- Main housing of a drone's tilting camera. It holds the sensor and is turned by a small motor on its left.
- Datum: the centre of the camera on its tilt axis; x left, y to the rear, z up.
- Motor: rotor 14 mm across, face at x 10, two M1.6 screws at y ±3.6, 3.2 mm hollow shaft. 8 mN m at most.
- Sensor board: 13 wide, 14 high, 1 thick, front face at y 5. Its 8 mm lens is already fitted and reaches y -10.6.
- Lid: closes the right side at x -8, with two 1.7 mm screws at y -6.6, z ±6.3.
- A lens bezel is stuck on the front, at y -10.5.
- Room: x up to 12; 13.8 mm radius about the tilt axis, where leads pass behind.
- It tilts from 20° up to 100° down, outdoors.
- 50,000 a year.

The lens is already on the sensor board, so it can't be put in through a round hole. I leave the right side open and run the lens opening out to that edge as a notch. Board and lens then slide in together from the right, and the lid closes behind them.

The shell is a PC-ABS cup, 21 mm long and 20 mm high with 3 mm corners, so it turns within a 13.3 mm radius. The side walls are 1.2 mm. The left wall is dished round the rotor, which brings the motor's face in to x 10 while the shell's edge goes to 11.5. Behind that face 1.5 mm of plastic takes the two screws.

Rails above and below have grooves for the sensor board's edges. Their draft widens the grooves from 1.04 mm at the board's inner end to 1.27 mm at the rails' open end, so the 1 mm board could sit up to 0.7° askew. A jig must hold it level while its glue sets. Two corner posts run the full depth and take the lid's screws. Solid beyond the screw holes, they would be over 5 mm thick, so they would sink on the outside and hold voids. Each therefore has a 2.6 mm blind hole from the left at y -7.4, z ±7.1, down to x 1.2, which leaves walls of 1.2 to 1.8 mm, and 0.6 mm at the bevelled edge. The left wall's rear corners would be 3 mm thick, and have the same hole at y 7.4, 1.8 mm deep. The rails would be as thick between groove and outside. Beyond the board's edges the grooves therefore run on out to the cup's wall, and in to x 8.5, which leaves ribs of 0.9 to 1.2 mm. A stop in each rail ends the board's way in at x 6.5, and the jig sets its height too. About 3 mm stays beside the screw holes and in the rim round the motor, and the ribs are up to as thick as the wall they stand on, so the first mouldings must be checked there for sinks.

Cup, grooves and posts all draw toward the open side with 0.5° of draft. The blind holes have the same draft toward the left, and are formed by pins in the tool's other half. The core forms the notch as well, so the tool needs no slide.

The part in CadQuery (millimetres):

```python
"""Camera shell. A cup that is open on the right; its left wall is dished round the pitch rotor."""

import math
import cadquery as cq

SIDES = (1, -1)  # above, below
WALL = 1.2
DRAFT = 1.0
SMALL = (1.35, 1.9, 3.7, 3.6)
GIMBAL_MOTOR = (14, 7)
ROTOR_HOLES = 3.6
LINK = 1.5
PITCH_X = 10
CAMERA, CAMERA_X, CAMERA_SPLIT, CAMERA_SCREW = (21, 20, 3), 11.5, -8, (-6.6, 6.3)  # long, high, corner
LENS_D, SENSOR_Y, SENSOR = 8, 5, (13, 14, 1)  # M8 lens
CORE_Y, CORE_Z, CORE_D = 7.4, 7.1, 2.6  # blind holes that keep the corners thin

GIMBAL_HOLE, BORE = 1.8, 3.2  # clearance for M1.6; bore of the motor's hollow shaft (the sensor's lead leaves through the lid)


def rightward(x, y=0, z=0):
    """A (y, z) workplane that extrudes toward +x."""
    return cq.Workplane("YZ", origin=(x, y, z))


def leftward(x, y=0, z=0):
    """A (z, y) workplane that extrudes toward -x."""
    return cq.Workplane("ZY", origin=(x, y, z))


def camera_outline(inset=0.0):
    return (
        cq.Sketch()
        .rect(CAMERA[0] - 2 * inset, CAMERA[1] - 2 * inset)
        .vertices()
        .fillet(CAMERA[2] - inset)
    )


def lens_notch():
    half = LENS_D / 2 + 0.1
    left = CAMERA_SPLIT - 1
    profile = (
        cq.Sketch()
        .polygon([
            (left, -half - 0.15),
            (half, -half),
            (half, half),
            (left, half + 0.15),
            (left, -half - 0.15),
        ])
        .vertices(">X")
        .fillet(3.9)
    )
    end = -CAMERA[0] / 2 + 1.9
    return cq.Workplane("XZ", origin=(0, end, 0)).placeSketch(profile).extrude(CAMERA[0] + end)


floor = CAMERA_X - 2.8

# the sensor board slides home in a groove through each rail, up to a stop, and is glued there; a jig sets it level and at its height
spread = 0.02 + (SENSOR[0] / 2 - CAMERA_SPLIT) * math.tan(math.radians(0.5))
slot = (
    rightward(CAMERA_SPLIT, SENSOR_Y + SENSOR[2] / 2)
    .rect(SENSOR[2] + 2 * spread, CAMERA[1] + 2 * spread)
    .extrude(CAMERA_X - CAMERA_SPLIT, taper=0.5)
)
slot = slot.cut(
    leftward(CAMERA_X + 1, 5).rect(SENSOR[1], 10).extrude(CAMERA_X + 1 - SENSOR[0] / 2, taper=0.5)
)  # leaves the stops

shell = (
    rightward(CAMERA_SPLIT)
    .placeSketch(camera_outline())
    .extrude(CAMERA_X - CAMERA_SPLIT, taper=0.5)
    .faces(">X")
    .edges()
    .chamfer(0.8)
)
shell = shell.cut(
    rightward(CAMERA_SPLIT - 1)
    .placeSketch(camera_outline(WALL))
    .extrude(PITCH_X - LINK - CAMERA_SPLIT + 1, taper=0.5)
)
shell = shell.cut(
    rightward(PITCH_X).circle((GIMBAL_MOTOR[0] + 0.3) / 2).extrude(CAMERA_X + 1 - PITCH_X)
)

screw_post = cq.Sketch().rect(4.4, 4.7).vertices().fillet(1.6)
rail_z0, rail_z1 = SENSOR[1] / 2 - 1, CAMERA[1] / 2 - 0.8

for v in SIDES:
    y, z = CAMERA_SCREW[0], v * CAMERA_SCREW[1]
    shell = shell.union(
        leftward(floor, y - 0.65, z + v * 0.5)
        .placeSketch(screw_post)
        .extrude(floor - CAMERA_SPLIT, taper=0.5)
    )

    # the drafted hole for a thread-forming screw, with its lead-in
    shell = shell.cut(
        rightward(CAMERA_SPLIT, y, z).circle((SMALL[0] + 0.08) / 2).extrude(8, taper=DRAFT)
    )
    shell = shell.cut(
        rightward(CAMERA_SPLIT, y, z).circle((SMALL[0] + 0.68) / 2).extrude(0.3, taper=45)
    )

    # from the left, into the post as far as one wall from its screw hole, and into the left wall's rear corner
    for u, end in ((-CORE_Y, CAMERA_SPLIT + 8 + WALL), (CORE_Y, PITCH_X - LINK + WALL)):
        shell = shell.cut(
            leftward(CAMERA_X, u, v * CORE_Z).circle(CORE_D / 2).extrude(CAMERA_X - end, taper=0.5)
        )

    rail = (
        leftward(floor, SENSOR_Y + SENSOR[2] / 2, v * (rail_z0 + rail_z1) / 2)
        .rect(rail_z1 - rail_z0, SENSOR[2] + 2 * WALL)
        .extrude(floor + SENSOR[0] / 2, taper=0.5)
        .cut(slot)
    )
    shell = shell.union(rail)

for y, d in ((ROTOR_HOLES, GIMBAL_HOLE), (-ROTOR_HOLES, GIMBAL_HOLE), (0, BORE)):
    shell = shell.cut(rightward(0, y).circle(d / 2).extrude(CAMERA_X))

result = shell.cut(lens_notch())
```
